- Covers a 16 × 8 mm port in a rover's 38 mm body tube and carries its outside fittings, against grit and dripping water.
- Datum: tube middle and axis; x along the tube, y backward.
- Port centre: x = −35.5. A plug and looped leads need room over it.
- Screws: M2.5 × 10 at x = −21.5 and −78, heads at y = 23.5.
- Two antenna jacks at x = −32 and −42, and a pin switch at −67: 6.35 mm bush, 8 mm hexagon behind. They clamp at most 3 mm.
- Charging socket at x = −54.5: 10 mm bush, 13 mm hexagon, reaching 8 mm inward.
- Lead socket on the upper side at x = −61, y = 28.5: 3.5 mm stub.
- Foam gasket: 1 mm free.
- Room: tail mount from x = −17.5; instrument frame from 9.5 mm above the axis.
- Two a year.

A saddle-shaped box with hexagon seats would need many set-ups to mill, and two a year pay for no mould. Sintered PA12 gives the shape directly and keeps water out.

The box is 49.6 mm long and 18 mm wide, with 2.3 mm walls. Its back stands at y = 36, which leaves room for plug, leads and sockets. The two lugs seat directly on the tube while the box's edge stays 0.7 mm off it. The 1 mm gasket is therefore squeezed by 30 per cent, however hard the screws are pulled.

Every fitting is kept from turning while its nut is tightened. Jacks and switch sit in 8.3 mm hexagon recesses, where the 3 mm panel is 2 mm thick. The charging socket's 13 mm hexagon fits between the side walls, 13.4 mm apart.

A 3.8 mm hole in the upper wall takes the lead socket's stub, which is bonded in.

The part in CadQuery (millimetres):

```python
"""Hatch. Its two lugs seat on the tube and leave the gasket its height. Each fitting's hexagon is held against turning."""

import math

import cadquery as cq

M25_CLEAR = 2.9
TUBE_D = 38
TUBE_R = TUBE_D / 2
CAP_SCREW_X = 78
HATCH_XS, HATCH_BOX_XS, HATCH_W, HATCH_Y, HATCH_LUG_Y = (-81, -18.5), (-74.3, -24.7), 18, 36, 23.5
HATCH_WALL = 2.3
HATCH_PANEL = 3
HATCH_PLAY = 0.3
GASKET_FITTED = 0.7
HATCH_ROOM_XS, HATCH_ROOM_W = (HATCH_BOX_XS[0] + HATCH_WALL, HATCH_BOX_XS[1] - HATCH_WALL), HATCH_W - 2 * HATCH_WALL
HATCH_SCREW_XS = (-21.5, -CAP_SCREW_X)  # both go into tapped metal parts inside the tube
VIDEO_WHIP_X, COMMAND_WHIP_X, CHARGE_X, SWITCH_X = -32, -42, -54.5, -67
JACK_D = 6.35
JACK_FLATS = 8
JACK_SEAT = HATCH_Y - 2
CHARGE_D = 10
FITTING_FLANGE_T = 2
IR_SOCKET_AT = (-61, 28.5)
IR_STUB_D = 3.5


def slab(*spans):
    """A block between two values on each of X, Y and Z."""
    size = [abs(b - a) for a, b in spans]
    return cq.Workplane("XY").box(*size, centered=False).translate(tuple(min(span) for span in spans))


def facing_back(y):
    """A workplane at y whose normal points to the tail; its X is the robot's Z and its Y the robot's X."""
    return cq.Workplane("ZX", origin=(0, y, 0))


def hexagon(flats, center, y, height):
    """A hexagonal bar along Y, with two of its flats square to X."""
    radius = flats / math.sqrt(3)
    turns = [math.radians(60 * i) for i in range(6)]
    corners = [(center[0] + radius * math.cos(a), center[1] + radius * math.sin(a)) for a in turns]
    return facing_back(y).polyline(corners).close().extrude(height)


def saddle(radius, span):
    """A round bar about the tube's axis, between two values of X."""
    return cq.Workplane("YZ", origin=(span[0], 0, 0)).circle(radius).extrude(span[1] - span[0])


def hatch_room():
    return slab(HATCH_ROOM_XS, (0, HATCH_Y - HATCH_PANEL), (-HATCH_ROOM_W / 2, HATCH_ROOM_W / 2))


across, small = (-HATCH_W / 2, HATCH_W / 2), [(0, x) for x in (VIDEO_WHIP_X, COMMAND_WHIP_X, SWITCH_X)]
hatch = (
    slab(HATCH_BOX_XS, (TUBE_R / 2, HATCH_Y), across)
    .edges(">Y")
    .fillet(1)
    .union(slab(HATCH_XS, (TUBE_R / 2, HATCH_LUG_Y), across))
    .cut(saddle(TUBE_R, HATCH_XS))
    .cut(saddle(TUBE_R + GASKET_FITTED, HATCH_BOX_XS))
    .cut(hatch_room())
)
hatch = (
    hatch.copyWorkplane(facing_back(HATCH_Y))
    .pushPoints(small)
    .hole(JACK_D + HATCH_PLAY)
    .pushPoints([(0, CHARGE_X)])
    .hole(CHARGE_D + HATCH_PLAY)
    .pushPoints([(0, x) for x in HATCH_SCREW_XS])
    .hole(M25_CLEAR)
)
for center in small:
    hatch = hatch.cut(hexagon(JACK_FLATS + HATCH_PLAY, center, JACK_SEAT, -FITTING_FLANGE_T))
hatch = hatch.cut(
    cq.Workplane("XY", origin=(*IR_SOCKET_AT, 0)).circle((IR_STUB_D + HATCH_PLAY) / 2).extrude(HATCH_W)
)

result = hatch
```
